- Covers the raw edge of a desk's side panel, where sleeves and forearms rub. The visible surface must match teak furniture.
- The panel is 22 mm thick. Its edge runs through these corners, in mm back from the desk's front and up from the panel's bottom: (14, 0), (3, 152), (364, 152), (436, 327), (600, 327).
- The edge is rounded at the three inner corners: 14.5 mm radius at the first and third, which bulge outward, and 17.5 mm at the second, which is hollow.
- The cover may add up to 3 mm to the outline, which brings the desk to its full height of 930 mm. Edges that a forearm meets need a radius of at least 1.5 mm.
- Heated rooms, dry in winter and damp in summer.
- 600 a year, two per desk.

The tight corners decide the construction. A solid 3 mm teak strip bent round the 14.5 mm corner would stretch its outer face by 1.5 / 16 = 9%. A single 0.6 mm veneer stretches by 0.3 / 14.8 = 2%.

So the lipping is five teak veneers, 3 mm together. They are steamed and pressed between a pair of heated, shaped forms until dry, because glue doesn't hold soundly on wet veneer. Then they are glued onto the panel, whose edge takes the place of the inner form, while the outer form presses them home, also into the hollow corner. At 600 a year the forms are worth making. The veneers start over-wide and are trimmed flush to 22 mm on the router.

One piece, about 855 mm long, runs from the bottom at the front to the rear, with no joint at the corners. Both outer edges are rounded 2 mm, which leaves 1 mm of square edge above the glue line. Varnish protects the surface.

The model, in CadQuery:

```python
"""Side lipping."""

import math

import cadquery as cq

DEPTH = 600
HEIGHT = 930
UNDER = 600
SIDE_T = 22
EDGE_R = 2
CHIN_Y, KNEE_Y, BROW_Y, ARM_Z = 14, 364, 436, 755  # corners of the outline
BAND_T, BAND_R = 3, 16  # laminated lipping and the radius of its centre line


def side_edge():
    """Glue line of a side's lipping, from the chin over nose, knee and brow to the rear."""
    arm, crest = ARM_Z - BAND_T - UNDER, HEIGHT - BAND_T - UNDER
    corners = (CHIN_Y, 0), (BAND_T, arm), (KNEE_Y, arm), (BROW_Y, crest), (DEPTH, crest)
    points = [cq.Vector(*corner) for corner in corners]
    radii = [BAND_R + s * BAND_T / 2 for s in (-1, 1, -1)]
    edge = cq.Workplane("XY").moveTo(*corners[0])
    for before, corner, after, radius in zip(points, points[1:], points[2:], radii):
        arriving = (corner - before).normalized()
        leaving = (after - corner).normalized()
        trim = radius * math.tan(arriving.getAngle(leaving) / 2)
        start, end = corner - arriving * trim, corner + leaving * trim
        edge = edge.lineTo(start.x, start.y).tangentArcPoint((end.x, end.y), relative=False)
    return edge.lineTo(*corners[-1]).wire().val()


edge = side_edge()
section = (
    cq.Sketch()
    .push([(0, -BAND_T / 2)])
    .rect(SIDE_T, BAND_T)
    .reset()
    .vertices("<Y")
    .fillet(EDGE_R)
    .reset()
)

result = (
    cq.Workplane(cq.Plane(origin=(CHIN_Y, 0, 0), xDir=(0, 0, 1), normal=edge.tangentAt(0)))
    .placeSketch(section)
    .sweep(edge)
)
```
